Control wires of 2.5 mm² reach a contactor's 24 V coil through two fixed conductors; this is the conductor. It carries 0.18 A.

Distances run outward from the contactor's mid-height. The conductor lies on two seats with 2 mm plastic studs at 10.5 and 21.4 mm, in a lane 5.5 mm wide. At 18 mm it needs a flat spot, for a soldered lead on its front or a 2 mm contact disc on its back. A clamp, 6.6 mm long and 4 mm wide inside, surrounds it at 26.7; when fully open, the clamp leaves 1.5 mm for the conductor's thickness. A wall stands at 30.5.

An M3 screw presses on its front and the wire on its back. The screw is tightened to 0.8 Nm, and the conductor may have to take all of this torque. 400,000 a year, two in each contactor.

Current hardly matters here: 0.18 A needs almost no section. The screw decides. Brass is harder than copper under the screw's point, solders well and blanks cleanly, so the part is a flat stamping, silver plated.

It is 1.2 thick, which leaves 0.3 in the open clamp. The body is 5.2 wide in the 5.5 lane and has two 2.1 mm holes for the studs. These are 10.9 apart, so the full torque loads each with 800 / 10.9 = 73 N, or 23 MPa of shear in a 2 mm stud. One stud alone would let the strip turn.

Outside the second stud the strip narrows to 3.7, so the clamp slides over it with 0.3 play. It ends at 30.4, just short of the wall, and so supports the wire along the clamp's whole length. The area around 18 mm stays plain for lead or disc.

The part in build123d (millimetres):

```python
"""Coil strip."""

from build123d import *

ADD = Mode.ADD
CUT = Mode.SUBTRACT
SLIP = 0.1
CAGE = dict(width=10, wall=1.5, length=9.6, window=10, apron=3.9, thread=5, pitch=0.8, opening=7, travel=6.6, raised=2.3)
APRON_PROUD = 0.4
COIL_Z = 26.7
TAG_T = 1.2
TAG_STUDS = (10.5, 21.4)
TAG_STUD_D = 2
COIL_CAGE = dict(width=5.6, wall=0.8, length=6.6, window=4.5, apron=3.5, thread=3, pitch=0.5, opening=3, travel=2.8, raised=1.2)


def symmetric(points):
    """Half an outline, completed about its first axis."""
    return points + [(a, -b) for a, b in reversed(points)]


def widths(*rows):
    """A symmetric outline in y and z, from rows of (z, width)."""
    return [(y, z) for z, y in symmetric([(z, width / 2) for z, width in rows])]


TONGUE_W, TAG_W = (cage["width"] - 2 * cage["wall"] - play for cage, play in ((CAGE, 0.6), (COIL_CAGE, 0.3)))
TAG_Z = (COIL_Z - COIL_CAGE["length"] / 2 - SLIP, COIL_Z + COIL_CAGE["length"] / 2 + APRON_PROUD)
TAG_BLANK = widths((TAG_STUDS[0] - 2.6, 5.2), (TAG_Z[0] - 1, 5.2), *[(z, TAG_W) for z in TAG_Z]), TAG_T, 0.6


def facing(x, y=0, z=0):
    """The sketch plane at x[0] that looks toward x[1]."""
    return Plane((x[0], y, z), x_dir=(0, 1, 0), z_dir=(x[1] - x[0], 0, 0))


def peg(x, y, z, d, mode=ADD, draft=0):
    """A peg or hole that narrows from x[0] to x[1]."""
    with BuildSketch(facing(x, y, z)) as sketch:
        Circle(d / 2)
    return extrude(sketch.sketch, abs(x[1] - x[0]), taper=draft, mode=mode)


def blank(outline, t, radius, *holes):
    """A flat stamping with rounded corners; holes are (z, diameter)."""
    with BuildPart() as flat:
        with BuildSketch(Plane.YZ) as sketch:
            Polygon(*outline, align=None)
            fillet(sketch.vertices(), radius)
        extrude(amount=t, dir=(1, 0, 0))
        for z, d in holes:
            peg((0, t), 0, z, d, CUT)
    return flat.part


result = blank(*TAG_BLANK, *[(z, TAG_STUD_D + SLIP) for z in TAG_STUDS])
```
